- Quantity: 2,000 a year.
- Last ring on a stack of stators in a vacuum pump. It shuts in the top pair of stator halves and passes the pressure of an O-ring down the stack.
- Datum: top of the ring below, which has a step 118 mm across and 1.5 mm high. The stator halves on it are 0.3 mm thick and 117.9 mm across.
- Sleeve, lowered on last: 122 mm bore, with a shoulder at +8.8 mm that narrows it to 114 mm.
- O-ring under that shoulder: 116 mm bore, 2.5 mm cord, nominally squeezed by 0.5 mm.
- The stack's height may vary by ±0.2 mm, and the shoulder must never touch metal.
- Rotor blades, 112 mm across, pass inside from +6.4 mm upward at 1,010 Hz.
- High vacuum; bake-out at 80 °C.

The O-ring has to press the stack whether it comes out high or low. I leave 0.5 mm between this ring and the sleeve's shoulder, so with ±0.2 mm of error at least 0.3 mm stays open.

A rebate 1.5 mm deep in the top outer edge, turned to 116 mm, holds the O-ring. Up to the shoulder there are 2 mm for the 2.5 mm cord, a squeeze of 20%. The errors move that between 12 and 28%. The space is 3 mm wide, so even at 1.8 mm high its 5.4 mm² exceeds the cord's 4.9 mm².

Below, a skirt of 118.05 mm bore drops over the step of the next ring, centres there and encloses the stator halves. The body above them is 8 mm high.

The ring is turned from 6061-T6, with skirt and rebate cut in one chucking. Its 114 mm bore matches the shoulder and clears the blades by 1 mm. Outside, it has 0.05 mm a side in the sleeve.

CAD program (OpenSCAD, mm):

```openscad
// Top ring. z = 0 is the underside of its body, which lies on the stator halves, 0.3 mm above the top of the ring below.

$fn = 360;

BORE_R = 61;
RING_BORE_R = 57;
RING_R = BORE_R - 0.05;
NEST_BORE_R = 59.025;
NEST_H = 1.5;
NEST_LAP = 1.2;
NEST_LEAD = 0.3;
SHEET = 0.3;
TOP_RING_H = 8;
REBATE_R = 58;

module turned(section) {
    rotate_extrude()
        polygon(section);
}

// The bore of a stack ring, from the mouth of its skirt; held is the height of the stators that the skirt surrounds.
function nest_inside(height, held) =
    let (mouth = -held - NEST_LAP)
    [
        [NEST_BORE_R + NEST_LEAD, mouth],
        [NEST_BORE_R, mouth + NEST_LEAD],
        [NEST_BORE_R, 0],
        [RING_BORE_R, 0],
        [RING_BORE_R, height]
    ];

height = TOP_RING_H;
held = SHEET;
step_r = REBATE_R;

turned(concat(
    nest_inside(height, held),
    [
        [step_r, height],
        [step_r, height - NEST_H],
        [RING_R, height - NEST_H],
        [RING_R, -held - NEST_LAP]
    ]
));
```
